The hub joins a wheel to its shaft on a robot carrier. The same hub serves driven and free wheels.

Places are along the shaft, outwards from the outer bearing's outer face.
- Bearing: 25 × 47 mm. Its fixed carrier, 58 mm across, ends flush at 0.
- Shaft: 20 mm journal up to 31 mm, then an M16 thread from 36 to 60 mm, with a washer (30 mm outside, 3 mm thick) and a lock nut. The nut also clamps the bearing's inner ring, through the hub.
- Parallel key 6 × 6 × 20 mm, centred at 17 mm, standing 2.5 mm out of the shaft.
- Rim: 4 mm steel disc whose inner face is at 16 mm, with a 40.2 mm centre hole and four 9 mm holes on a 70 mm circle, for M8 × 16 screws.
- Peak torque: 80 N m.
- Mud and water. 80 a year.

The key decides the material. 80 N m at 10 mm radius is 8 kN, on a key side with 14 mm of straight length and 2.5 mm of height. That is 229 MPa, too near the yield of common aluminium bar, so I use C45 and zinc plate it.

The hub is turned. Its inner end is a 31 mm boss, which touches only the bearing's inner ring. The boss holds the 90 mm flange 4 mm away from the fixed carrier. The flange is 12 mm thick, which is all the thread that an M8 × 16 screw reaches through the 4 mm rim.

A 40 mm pilot centres the rim, so the screws only clamp. The hub is 34 mm long and stands 3 mm beyond the journal. The nut therefore clamps hub and bearing rather than the end of the journal.

The keyway is broached right through, which is simple in an open bore.

CAD program (build123d, mm):

```python
"""Hub. z runs outwards along the shaft; the outer bearing's outer face, from which the brief counts, is at z = 60."""

import math
from dataclasses import dataclass
from build123d import *

LEAD = 0.5
HUB_FROM = 60
HUB_FACE = 76
HUB_TO = 94
HUB_D = 90
HUB_BORE = 20
HUB_PILOT = 40
WHEEL_CIRCLE = 70
KEY = 6
KEY_PLAY = 0.04
HUB_KEYWAY = HUB_BORE / 2 + 2.8
PITCH = {2: 0.4, 2.5: 0.45, 3: 0.5, 4: 0.7, 5: 0.8, 6: 1, 8: 1.25, 10: 1.5, 12: 1.75, 16: 2}
CUT = Mode.SUBTRACT


def polar(r, angle):
    return r * math.cos(math.radians(angle)), r * math.sin(math.radians(angle))


def circle_of(d, count, first=None):
    """Evenly spaced places on a circle; the first lies half a step from x unless it is given."""
    return [polar(d / 2, (180 / count if first is None else first) + 360 * k / count) for k in range(count)]


def eased(points):
    """An outline in which a corner with a third number is chamfered by that much."""
    out = []
    for before, p, after in zip([points[-1], *points], points, [*points[1:], points[0]]):
        if len(p) == 2:
            out.append(tuple(p))
            continue
        for q in (before, after):
            share = p[2] / math.dist(p[:2], q[:2])
            out.append((p[0] + (q[0] - p[0]) * share, p[1] + (q[1] - p[1]) * share))
    return out


def turn(points, on=Plane.XY, mode=Mode.ADD):
    """Revolves an outline of (radius, height) about the normal of a plane."""
    with BuildSketch(Plane(on.origin, x_dir=on.x_dir, z_dir=-on.y_dir)) as outline:
        Polygon(*eased(points), align=None)
    revolve(outline.sketch, Axis(on.origin, on.z_dir), mode=mode)


def block(width, length, z0, z1, spots=((0, 0),), r=0, on=Plane.XY, mode=Mode.ADD):
    with BuildSketch(on.offset(z0)) as outline:
        with Locations(*spots):
            RectangleRounded(width, length, r) if r else Rectangle(width, length)
    extrude(outline.sketch, amount=z1 - z0, dir=on.z_dir, mode=mode)


@dataclass(frozen=True)
class Bore:
    """A drilled hole. A tapped one has the thread's diameter as d; a blind one ends in the drill's point."""

    at: Vector
    along: Vector
    d: float
    depth: float
    tap: bool = False
    ream: bool = False
    blind: bool = False
    sink: float = 0
    fine: float = 0

    @property
    def pitch(self):
        return self.fine or PITCH[self.d]

    @property
    def drill(self):
        return round(self.d - self.pitch, 1) if self.tap else round(self.d - 0.2, 1) if self.ream else self.d

    @property
    def drill_depth(self):
        return self.depth + self.blind * (2.5 * self.pitch if self.tap else 0.3 if self.ream else 0)

    def outline(self):
        r, core = self.d / 2, self.drill / 2
        mouth = [(0, -1), (self.sink / 2, -1), (self.sink / 2, 0), (r, self.sink / 2 - r)] if self.sink else [(0, 0), (r, 0)]
        step = [(core, self.depth), (core, self.drill_depth)] if self.blind and core < r else []
        return [*mouth, (r, self.depth), *step, (0, self.drill_depth + self.blind * 0.6 * core)]


def bores(spots, z, d, depth, on=Plane.XY, way=-1, **kind):
    """Holes that enter at height z over a plane, against its normal (or along it, with way=1)."""
    return [Bore(on.from_local_coords((x, y, z)), on.z_dir * way, d, depth, **kind) for x, y in spots]


def drill(holes):
    tools = []
    for hole in holes:
        on = Plane(hole.at, z_dir=hole.along)
        outline = Wire.make_polygon([on.from_local_coords((*polar(r, 30), z)) for r, z in hole.outline()])
        tools.append(Solid.revolve(Face(outline), 360, Axis(hole.at, hole.along)))
    add(tools, mode=CUT)


def hub_profile():
    return [(HUB_BORE / 2, HUB_FROM, LEAD), (15.5, HUB_FROM, 0.3), (15.5, HUB_FACE - 12), (HUB_D / 2, HUB_FACE - 12, 1), (HUB_D / 2, HUB_FACE, LEAD), (HUB_PILOT / 2, HUB_FACE), (HUB_PILOT / 2, HUB_TO, 1), (HUB_BORE / 2, HUB_TO, LEAD)]


def hub_holes():
    return bores(circle_of(WHEEL_CIRCLE, 4), HUB_FACE, 8, 12, tap=True)


with BuildPart() as hub:
    turn(hub_profile())
    block(HUB_KEYWAY, KEY + KEY_PLAY, HUB_FROM, HUB_TO, [(HUB_KEYWAY / 2, 0)], mode=CUT)
    drill(hub_holes())

result = hub.part
```
